- Shuts a round port in the front of a sewing machine's cast-iron pillar, so that oil stays in and leather dust stays out.
- The port is a 20 mm bore, 13.5 mm long. It starts from the floor of a round recess 27 mm in diameter and 1.5 mm deep, whose mouth is chamfered 0.5 mm.
- Pushed in by hand from the front, without tools or adhesive, and pulled out again for service.
- No pressure behind it, only splashes and drips of mineral oil at room temperature.
- Needed: 2,000 a year.

An elastic plug can hold itself in a plain bore and seal it at the same time. I mould it in NBR, which withstands mineral oil.

- **Grip:** the spigot is 20.6 mm in diameter for a 20 mm bore, so it is squeezed by 0.6 mm, or 3 %.
- **Hollow:** a 15 mm recess from behind leaves a wall of 2.8 mm. The wall gives way inward, so a thumb can push the plug home; a solid spigot would be much stiffer.
- **Lead-in:** the last millimetre tapers to 19 mm, which enters the bore with 0.5 mm to spare all round.
- **Brim:** 26.2 mm across and 2 mm thick. It clears the recess by 0.4 mm all round, so it lies on the floor and stops the plug at its depth. It stands 0.5 mm out of the recess.
- **Removal:** a tab in the middle of the brim's front face, 10 mm wide, 3 mm thick and 8 mm high, is there to pinch and pull. The brim alone gives no hold: only 0.5 mm of it stands out, its edge is rounded by 1 mm, and the 0.4 mm gap round it is too narrow for a fingernail. Above and below the tab, 10.6 mm of flat face is left for the thumb that pushes the plug home.

The mould parts under the brim. Spigot and hollow both open to the rear and the tab points to the front, so the plug has no undercut.

CAD program (OpenSCAD, mm):

```openscad
// Front plug.

$fn = 96;

plug_r = 13.1;
plug_top = 2;
edge_r = 1;

// Pull tab on the front face
tab_width = 10;
tab_thick = 3;
tab_high = 8;

// Points of the rounded top edge, from the top face to the side
function rounded_edge(steps = $fn / 4) = [
    for (i = [0 : steps])
        let (a = 90 * (1 - i / steps))
        [plug_r - edge_r + edge_r * cos(a), plug_top - edge_r + edge_r * sin(a)]
];

module plug() {
    // Outline of (radius, z), revolved about z
    rotate_extrude()
        polygon(concat(
            [[0, plug_top]],
            rounded_edge(),
            [[plug_r, 0], [10.3, 0], [10.3, -6], [9.5, -7], [7.5, -7], [7.5, 0], [0, 0]]
        ));

    // The tab starts 1 mm inside the brim, so that the two are one solid
    translate([-tab_width / 2, -tab_thick / 2, plug_top - 1])
        cube([tab_width, tab_thick, tab_high + 1]);
}

plug();
```
